This cover closes the underside of an indoor service robot and takes kicks and mop water; 200 are needed a year. Sizes are from the floor point under the middle of the wheel axle, x to the side, y to the rear, z up. It continues a cover above it whose lower edge, at z 104.5, is a rounded square of 542 x 550 mm with 140 mm corners and sides that bow outward to a 900 mm radius. It is held at z 30 by M4 threads at (±205, ±112) and (0, ±225). Tyres of 170 x 50 mm turn at x ±215 and move 9.4 mm up and down. Castors sweep 124 mm circles at (±140, -180), shifting 3 mm sideways, and 98 mm circles at (±120, 196). Sensors look down at (±56, 232). Two steel feet, 8 mm thick, pass down at x ±65, y -245 to -222, and reach forward below to y -272; they stay on when the cover comes off.

A wide, shallow tray at 200 a year suits vacuum forming in ABS, with a 3 mm wall and a router to open the floor. The walls lean in by 12° toward the floor, which frees the part from its tool. The floor meets them in an 18 mm radius, its underside at z 27.

Each opening follows what moves in it. The wheels get 60 x 158 mm, 5 mm clear on each side of the tyre. The front castors get 126 mm slots, lengthened by 6 mm for their sideways shift, and the rear ones 104 mm circles. The steel feet reach 27 mm forward under the floor, so their slots are 14 x 44 mm: the skirt is hooked over the feet with its rear hanging, then swung up. Six 4.5 mm holes take the screws from below, where a technician can reach them. Grey paint finishes it.

CAD program (build123d, mm):

```python
"""Skirt."""

import math
from functools import cache
from build123d import *

WHEEL_D, WHEEL_W, TRACK = 170, 50, 430
SHELL = 3  # wall after forming
BASE_A, BASE_B, BASE_R, BASE_CORNER = 271, 275, 900, 140  # the plan at its widest: half width, half depth, radius of sides and corners
SKIRT_Z, WAIST_Z, SKIRT_LEAN, SKIRT_R = 27, 104, 12, 18
REAR_CASTOR, FRONT_CASTOR, CASTOR_ROOM, FRONT_CASTOR_ROOM = (120, 196), (140, -180), 104, 126  # rooms in the skirt
SWING_X = 165
LEVER_X = 65
SKID_X = LEVER_X
SKID_SLOT_Y = -226
SKID_SLOT = (14, 44)
ROD_Y = 45
WHEEL_PLUG = (150, 80)
DROP_REAR = (56, 232)
SKIRT_POSTS = (205, 112, 225)
UPRIGHT = (75, 67)
CLEAR = {3: 3.4, 4: 4.5, 5: 5.5, 6: 6.6, 8: 9}


def tan(degrees):
    return math.tan(math.radians(degrees))


def corners(x, y, at=(0, 0)):
    return [(at[0] + i * x, at[1] + j * y) for i in (-1, 1) for j in (-1, 1)]


def holes(d, points, plane=Plane.XY, depth=None):
    """Cuts round holes in the piece being built: through, or from the plane against its normal."""
    discs = [plane * Pos(*p) * Face(Wire.make_circle(d / 2)) for p in points]
    extrude(discs, amount=-(depth or 2000), both=depth is None, mode=Mode.SUBTRACT)


@cache
def base_plan(inset=0):
    """The rounded square of the base: four flat arcs and four corner radii."""
    with BuildSketch() as plan:
        Rectangle(2 * BASE_A + 10, 2 * BASE_B + 10)
        for centre, turn in (((BASE_A - BASE_R, 0), 180), ((BASE_R - BASE_A, 0), 0), ((0, BASE_B - BASE_R), -90), ((0, BASE_R - BASE_B), 90)):
            with Locations(Location(centre, turn)):
                Circle(BASE_R - inset, mode=Mode.INTERSECT)
        fillet(plan.vertices(), BASE_CORNER - inset)
    return plan.face()


def base_cone(z0, z1, lean, inset):
    """The plan of the base from z0 to z1, leaning in as it leaves the waist."""
    with BuildPart() as cone:
        with BuildSketch(Plane((0, 0, z0), (1, 0, 0), (0, 0, z1 - z0))):
            add(base_plan(inset + (z0 - WAIST_Z) * math.copysign(tan(lean), z1 - z0)))
        extrude(amount=abs(z1 - z0), taper=lean)
    return cone.part


@cache
def skirt_body(wall=0, past=0):
    with BuildPart() as body:
        add(base_cone(WAIST_Z + past, SKIRT_Z + wall, SKIRT_LEAN, wall * math.hypot(1, tan(SKIRT_LEAN))))
        fillet(body.faces().sort_by(Axis.Z)[0].edges(), SKIRT_R - wall)
    return body.part


FRONT_CASTORS, REAR_CASTORS = ([(-x, y), (x, y)] for x, y in (FRONT_CASTOR, REAR_CASTOR))
CASTOR_SWAY = 3
RODS, DROPS, UPRIGHTS, WHEEL_PLUGS = ([(-x, y), (x, y)] for x, y in ((SWING_X, ROD_Y), DROP_REAR, UPRIGHT, WHEEL_PLUG))
SKIRT_SCREWS = corners(*SKIRT_POSTS[:2]) + [(0, s * SKIRT_POSTS[2]) for s in (-1, 1)]


def skirt_openings():
    with BuildSketch() as openings:
        with Locations(*FRONT_CASTORS):
            SlotCenterToCenter(2 * CASTOR_SWAY, FRONT_CASTOR_ROOM)
        with Locations(*REAR_CASTORS):
            Circle(CASTOR_ROOM / 2)
        with GridLocations(TRACK, 0, 2, 1):
            RectangleRounded(WHEEL_W + 10, WHEEL_D - 12, 8)
        with Locations(*DROPS):
            RectangleRounded(24, 16, 5)
        with Locations((-SKID_X, SKID_SLOT_Y), (SKID_X, SKID_SLOT_Y)):
            RectangleRounded(*SKID_SLOT, 4)
    return openings.sketch


with BuildPart() as skirt:
    add(skirt_body())
    add(skirt_body(SHELL, 1), mode=Mode.SUBTRACT)
    extrude(skirt_openings(), amount=SKIRT_Z + 12, mode=Mode.SUBTRACT)
    holes(CLEAR[4], SKIRT_SCREWS, Plane.XY.offset(SKIRT_Z + 10), 20)

result = skirt.part
```
